This middle housing of a small wing servo carries motor, sensor and the gears' lower supports. Datum: case centre, z up from the servo's underside; mm.

- Lower cover: joint z 7, 28.6 x 13.3; lips 0.5 thick, 0.6 high, inner faces at y ±5.65 and x 13.3.
- Upper case: joint z 20.5; rebates 0.6 wide, 0.8 deep, centred at y ±5.78, x ±13.43.
- Four 1.4 screws pass at x ±12.5, y ±4.9.
- Motor, from below: x 6.2, ø12, flats 10 apart, face z 17.6, boss ø4; pinion ø2.4 to z 21.3 meets a wheel at x 0.2, z 20.2.
- Sensor, from below: x -7, 8 square, face z 10.7, pilot ø4; screw x -1.5.
- Bush: ø5.02 x 3, x -7, top z 19.5.
- Pins: ø1.2 at x 0.2, 35 N here; ø1 at x 6.2, inside a gear hollow ø5 with its ceiling at z 24.
- Outdoors, motor heat; 50,000 yearly.

Motor, bush and both gear pins must keep their distances, so one 1.1 mm deck locates them all. I mould the part in PBT-GF30, which is stiff, stands the motor's warmth and takes up little water. Walls are 1.0 mm with 0.5 degree draft.

The motor's pinion lies in line with the ø1 pin. A half-round hood, ø4.6, therefore stands over the pinion, open toward the wheel that it drives. Its top carries the pin in a socket 1.8 mm deep, and a core from below forms its inside. The ø1.2 pin stands 2.0 mm deep in its own boss, where 35 N / (1.2 x 2.0) gives 15 MPa.

Below the deck, ribs take the motor's flats with 0.03 mm of room per side and the sensor's sides with 0.02 mm. A tube under the bush centres the sensor's pilot on the output axis. Rebates at the lower joint and lips at the upper one locate the neighbours.

CAD program (CadQuery, mm):

```python
"""Middle case."""

import math
import cadquery as cq

CASE_L, CASE_T, CASE_R = 28.6, 13.3, 0.9  # at the lower seam
LOW_SEAM = 7.0
HIGH_SEAM = 20.5
WALL, DRAFT = 1.0, 0.5
SEAM_BREAK = 0.1
LIP_T, LIP_H, LIP_PLAY, REBATE_H = 0.5, 0.6, 0.05, 0.8  # stepped lips at both seams
SIDE_LIP_L, END_LIP_L = 19.0, 4.6
LEAD_IN = 0.2
SCREW_X, SCREW_Y = 12.5, 4.9
SCREW_HOLE_D, PILOT_D, PILOT_DEPTH, BOSS_R = 1.55, 1.2, 5.3, 1.7
STAGE_1 = (0.2, 9, 51, 0.4, 0.04)
STAGE_4 = (0.3, 13, 35, 0.4, 0.03)
OUTPUT_X = -7.0
MIDDLE_X = OUTPUT_X + STAGE_4[0] * (STAGE_4[1] + STAGE_4[2]) / 2
MOTOR_X = MIDDLE_X + STAGE_1[0] * (STAGE_1[1] + STAGE_1[2]) / 2
BOARD_Z = 1.7
BOARD_T = 0.8
PAD_T = 0.1
MOTOR_D = 12
MOTOR_FLATS = 10
MOTOR_L = 15
MOTOR_BOSS_D = 4.0
MOTOR_BOSS_H = 0.5
MOTOR_Z = BOARD_Z + BOARD_T + PAD_T + MOTOR_L  # front face, on its seat under the deck
DECK_Z, DECK_T = 19.5, 1.1
RIB_T, RIB_H, RIB_PITCH, SEAT_PLAY = 0.9, 6.0, 4.0, 0.03
HOOD_BORE, HOOD_D, HOOD_CEILING, HOOD_TOP = 3.0, 4.6, 21.6, 22.6
LONG_PIN_D, LONG_PIN_Z = 1.2, 18.1  # 2.0 deep in the deck and 2.8 in the roof; 87 N at stall press these sockets with 15 and 19 MPa
SHORT_PIN_D, SHORT_PIN_Z = 1.0, 22.1  # 1.8 deep in the hood and 1.6 in the roof; 19 MPa at stall
PIN_BOSS_D = 3.2
PIN_GRIP = 0.01
GEAR_PLAY = 0.1
GEAR_GAP = 0.4
FIRST_Z = 20.2
FIRST_WHEEL_W = 0.8
HUB_ROOM_H = 2.6
SECOND_Z = FIRST_Z + FIRST_WHEEL_W + GEAR_GAP
BUSH_D = 5.02
BUSH_L = 3
BUSH_GRIP = 0.01
SHAFT_PLAY = 0.15
STEM_L = 3.05
THRUST_Z = DECK_Z + SHAFT_PLAY
STEM_Z = THRUST_Z - STEM_L
POT_W = 8.0
POT_PILOT_D = 4.0
POT_SHAFT_L = 2.8
EAR_X = 5.5
EAR_W = 3.0
KEY_PITCH, KEY_H, KEY_PLAY = 4.4, 2.5, 0.02  # four ribs clock the body within 0.5 degrees, and the ear lets it in one way only
COUPLER_SLOT_L = 1.8
COUPLER_WEB = 0.8
COUPLER_L = 2 * COUPLER_SLOT_L + COUPLER_WEB
COUPLER_ROOM = 0.35  # under stem and tang while the shaft rests on its bush, so that no thrust reaches the sensor
COUPLER_Z = STEM_Z - SHAFT_PLAY - COUPLER_ROOM - COUPLER_L
POT_Z = COUPLER_Z + COUPLER_SLOT_L - POT_SHAFT_L  # its face
PINS = [
    (MIDDLE_X, LONG_PIN_Z, LONG_PIN_D, FIRST_Z - GEAR_PLAY),
    (MOTOR_X, SHORT_PIN_Z, SHORT_PIN_D, SECOND_Z + HUB_ROOM_H - GEAR_PLAY),
]
DECK_UNDER = DECK_Z - DECK_T
SLOPE = math.tan(math.radians(DRAFT))
TOP_INSET = (HIGH_SEAM - LOW_SEAM) * SLOPE  # the middle case narrows by its draft


def level(z, x=0.0):
    return cq.Workplane("XY", origin=(x, 0, z))


def room(z, inset=0.0):
    """The inside of the case in plan, between its walls and screw bosses."""
    x, y = CASE_L / 2 - WALL - inset, CASE_T / 2 - WALL - inset
    boss_x, boss_y = SCREW_X - BOSS_R, SCREW_Y - BOSS_R
    return (
        level(z)
        .moveTo(x, -boss_y)
        .lineTo(x, boss_y)
        .lineTo(SCREW_X, boss_y)
        .tangentArcPoint((boss_x, SCREW_Y), relative=False)
        .lineTo(boss_x, y)
        .lineTo(-boss_x, y)
        .lineTo(-boss_x, SCREW_Y)
        .tangentArcPoint((-SCREW_X, boss_y), relative=False)
        .lineTo(-x, boss_y)
        .lineTo(-x, -boss_y)
        .lineTo(-SCREW_X, -boss_y)
        .tangentArcPoint((-boss_x, -SCREW_Y), relative=False)
        .lineTo(-boss_x, -y)
        .lineTo(boss_x, -y)
        .lineTo(boss_x, -SCREW_Y)
        .tangentArcPoint((SCREW_X, -boss_y), relative=False)
        .close()
    )


def lips(z, inset=0.0, play=0.0, ends=(-1, 1)):
    """The locating lips along the inner half of the walls; with play, the rebates that take them."""
    side_y, end_x = (size / 2 - inset - WALL + LIP_T / 2 for size in (CASE_T, CASE_L))
    return (
        level(z)
        .pushPoints([(0, -side_y), (0, side_y)])
        .rect(SIDE_LIP_L + 2 * play, LIP_T + 2 * play)
        .pushPoints([(way * end_x, 0) for way in ends])
        .rect(LIP_T + 2 * play, END_LIP_L + 2 * play)
    )


def pocket(x, z, width, depth):
    """The room of a unit that goes in from below between ribs and stops at z, with its draft and lead-in."""
    half, mouth = width / 2, width / 2 + depth * SLOPE
    side = [(half, z), (mouth, z - depth + 2 * LEAD_IN), (mouth + LEAD_IN, z - depth)]
    return (
        cq.Workplane("YZ", origin=(x, 0, 0))
        .polyline([(-y, at_z) for y, at_z in side] + side[::-1])
        .close()
        .extrude(POT_W / 2, both=True)
    )


def make_middle_case():
    rib_reach = CASE_T / 2 - WALL / 2
    outline = cq.Sketch().rect(CASE_L, CASE_T).vertices().fillet(CASE_R)
    case = (
        level(LOW_SEAM)
        .placeSketch(outline)
        .extrude(HIGH_SEAM - LOW_SEAM, taper=DRAFT)
        .faces("|Z")
        .edges()
        .chamfer(SEAM_BREAK)
    )
    # The hollow under the deck, which takes motor and potentiometer
    case = case.cut(room(LOW_SEAM).extrude(DECK_UNDER - LOW_SEAM, taper=DRAFT))
    case = case.cut(room(DECK_Z, TOP_INSET).extrude(HIGH_SEAM - DECK_Z))
    # Rebates below, lips above
    case = case.cut(lips(LOW_SEAM, play=LIP_PLAY, ends=(1,)).extrude(REBATE_H))
    case = case.union(lips(HIGH_SEAM, TOP_INSET).extrude(LIP_H, taper=5))
    # Screw holes, cored from both ends
    waist = (LOW_SEAM + HIGH_SEAM) / 2
    for seam in (LOW_SEAM, HIGH_SEAM):
        case = case.cut(
            level(seam)
            .rarray(2 * SCREW_X, 2 * SCREW_Y, 2, 2)
            .circle(SCREW_HOLE_D / 2 + abs(waist - seam) * SLOPE)
            .extrude(waist - seam, taper=DRAFT)
        )
    # The motor's seat, and the long pin's boss beside it
    case = case.union(
        level(DECK_UNDER, MOTOR_X).circle(MOTOR_BOSS_D / 2 + WALL).extrude(MOTOR_Z - DECK_UNDER)
    )
    case = case.union(
        level(DECK_UNDER, MIDDLE_X).circle(PIN_BOSS_D / 2).extrude(MOTOR_Z - DECK_UNDER)
    )
    # Ribs that take the motor's face and flats
    case = case.union(
        level(DECK_UNDER, MOTOR_X)
        .rarray(RIB_PITCH, 1, 2, 1)
        .rect(RIB_T, 2 * rib_reach)
        .extrude(MOTOR_Z - RIB_H - DECK_UNDER, taper=DRAFT)
    )
    case = case.cut(pocket(MOTOR_X, MOTOR_Z, MOTOR_FLATS + 2 * SEAT_PLAY, RIB_H))
    # Ribs that take the potentiometer's face and sides
    case = case.union(
        level(DECK_UNDER, OUTPUT_X)
        .rarray(KEY_PITCH, 1, 2, 1)
        .rect(RIB_T, 2 * rib_reach)
        .extrude(POT_Z - KEY_H - DECK_UNDER, taper=DRAFT)
    )
    case = case.cut(pocket(OUTPUT_X, POT_Z, POT_W + 2 * KEY_PLAY, KEY_H))
    # Partition, tube for bush and coupler, and between them the boss of the potentiometer's screw
    case = case.union(
        level(DECK_UNDER, MOTOR_X - MOTOR_D / 2 - SEAT_PLAY - RIB_T / 2)
        .rect(RIB_T, 2 * rib_reach)
        .extrude(POT_Z - DECK_UNDER, taper=DRAFT)
    )
    case = case.union(
        level(DECK_UNDER, OUTPUT_X)
        .circle(BUSH_D / 2 + WALL)
        .extrude(POT_Z - DECK_UNDER, taper=DRAFT)
    )
    case = case.union(
        level(DECK_UNDER, OUTPUT_X + EAR_X / 2)
        .slot2D(EAR_X + EAR_W, EAR_W)
        .extrude(POT_Z - DECK_UNDER, taper=DRAFT)
    )
    case = case.copyWorkplane(level(DECK_Z, OUTPUT_X)).cboreHole(
        POT_PILOT_D + 2 * SEAT_PLAY, BUSH_D - BUSH_GRIP, BUSH_L, DECK_Z - POT_Z
    )
    case = case.cut(
        cq.Workplane(
            obj=cq.Solid.makeCone(
                BUSH_D / 2 - LEAD_IN,
                BUSH_D / 2 + LEAD_IN,
                2 * LEAD_IN,
                cq.Vector(OUTPUT_X, 0, DECK_Z - 2 * LEAD_IN),
            )
        )
    )
    case = case.cut(level(POT_Z, OUTPUT_X + EAR_X).circle(PILOT_D / 2).extrude(PILOT_DEPTH))
    case = case.cut(
        cq.Workplane(
            obj=cq.Solid.makeCone(
                PILOT_D / 2 + LEAD_IN,
                PILOT_D / 2,
                LEAD_IN,
                cq.Vector(OUTPUT_X + EAR_X, 0, POT_Z),
            )
        )
    )
    # Thrust pad round the long pin
    case = case.union(
        level(DECK_Z, MIDDLE_X).circle(PIN_BOSS_D / 2).extrude(FIRST_Z - GEAR_PLAY - DECK_Z)
    )
    # Hood over the motor pinion, open toward the first wheel; it carries the short pin
    case = case.union(
        level(DECK_Z, MOTOR_X)
        .moveTo(0, -HOOD_D / 2)
        .threePointArc((HOOD_D / 2, 0), (0, HOOD_D / 2))
        .close()
        .extrude(HOOD_TOP - DECK_Z)
    )
    case = case.union(
        level(HOOD_CEILING, MOTOR_X)
        .circle(HOOD_BORE / 2)
        .extrude(SECOND_Z + HUB_ROOM_H - GEAR_PLAY - HOOD_CEILING)
    )
    case = case.cut(level(MOTOR_Z, MOTOR_X).circle(HOOD_BORE / 2).extrude(HOOD_CEILING - MOTOR_Z))
    case = case.cut(
        level(MOTOR_Z, MOTOR_X)
        .circle(MOTOR_BOSS_D / 2 + SEAT_PLAY / 2)
        .extrude(MOTOR_BOSS_H + 0.1)
    )
    # Lower sockets of the two gear pins
    for x, z, d, mouth in PINS:
        case = case.copyWorkplane(level(mouth, x)).cskHole(
            d - PIN_GRIP, d + 2 * LEAD_IN, 90, mouth - z
        )
    return case


result = make_middle_case()
```
